A vertical 16 mm ball screw raises each wafer cassette, driven from below by a NEMA 23 stepper. This part holds the screw's bearing and the motor on an upright plate. Datum: the bearing's upper face, on the screw's axis.

- Bearing 6001 (12 x 28 x 8 mm) lies under the datum, with a 22 mm lock nut below it. A ring threaded M33 x 1.5, ending 14 mm above the datum, clamps the bearing's outer ring.
- The motor's face is 75 mm down. Its pilot is 38.1 mm across and 1.6 mm high; its M5 clearance holes are at opposite corners of a 47.14 mm square.
- A coupling 25 mm across lies 22 to 52 mm down. It arrives on the motor and is clamped in place.
- The plate's face is 42 mm from the axis. The plate is 19 mm thick and ends 30 mm beyond the axis on one side.

The screw pushes or pulls with up to 1900 N; the motor gives 1.9 N m. We need 24 a year, for dry room air.

The load acts 42 mm off the plate, so it tilts the bracket with 1900 N x 0.042 m = 80 N m. I mill one block of 6061-T6, 60 mm wide and 89 mm high, so that bearing and motor share one stiff piece.

Two M6 screws come from behind the plate. The upper one sits 63 mm above the lower edge and takes about 80 / 0.063 = 1.3 kN.

The bearing seat is bored to 27.98 mm for a tight fit and ends on a shoulder. The 24 mm bore under it clears the lock nut. The M33 thread for the clamping ring is cut above the seat.

A 36 x 40 mm window runs right through the middle, so a key reaches the coupling's screws. The 28 mm hole in the floor lets the coupling pass as the motor goes on. Two M5 screws hold the motor: 1.9 N m over 66.7 mm is only 29 N on each.

The model, in FreeCAD:

```python
"""Motor bracket."""

from math import copysign

import FreeCAD as App
import Part
from FreeCAD import Vector

M5, M6 = (5, 0.8), (6, 1)  # a thread is (diameter, pitch)
B6001 = (12, 17.1, 28, 8)
SEAT_FIT = -0.02
SPINE_X = 62
SCREW_AT = (20, -70)
BRACKET_H = 75
BRACKET_SCREWS, MOTOR_SCREWS = [(-18, -12), (18, -65)], [(-23.57, -23.57), (23.57, 23.57)]  # NEMA 23
RETAINER_THREAD, BRACKET_TOP = (33, 1.5), 14


def block(x0, x1, y0, y1, z0, z1):
    return Part.makeBox(x1 - x0, y1 - y0, z1 - z0, Vector(x0, y0, z0))


def drill(d, start, end, at=((0, 0),), axis="z"):
    """Cylinders to cut away, at (x, y) along z or at (y, z) along x."""
    way = copysign(1, end - start)
    holes = []
    for u, v in at:
        if axis == "x":
            base, direction = Vector(start, u, v), Vector(way, 0, 0)
        else:
            base, direction = Vector(u, v, start), Vector(0, 0, way)
        holes.append(Part.makeCylinder(d / 2, abs(end - start), base, direction))
    return holes


def tap(screw, start, end, at=((0, 0),), axis="z"):
    """A tapped hole; its core hole goes two pitches deeper than the thread."""
    d, pitch = screw
    return drill(d, start, end, at, axis) + drill(
        d - pitch, start, end + copysign(2 * pitch, end - start), at, axis
    )


back = SPINE_X - SCREW_AT[0]
body = block(-30, back, -30, 30, -BRACKET_H, BRACKET_TOP)

window = block(-18, 18, -30, 30, -57, -17)
window = window.makeFillet(10, [e for e in window.Edges if e.BoundBox.YLength > 59])
body = body.cut(window)

holes = tap(RETAINER_THREAD, BRACKET_TOP, 4)
holes += drill(B6001[2] + SEAT_FIT, -B6001[3], BRACKET_TOP)
holes += drill(24, -22, 0)
holes += drill(38.2, -BRACKET_H, 3 - BRACKET_H)  # NEMA 23 pilot
holes += drill(28, -BRACKET_H, -52)
holes += tap(M5, -BRACKET_H, 9 - BRACKET_H, MOTOR_SCREWS)
holes += tap(M6, back, back - 13, BRACKET_SCREWS, "x")
for hole in holes:
    body = body.cut(hole)

result = body.removeSplitter()
Part.show(result)
```
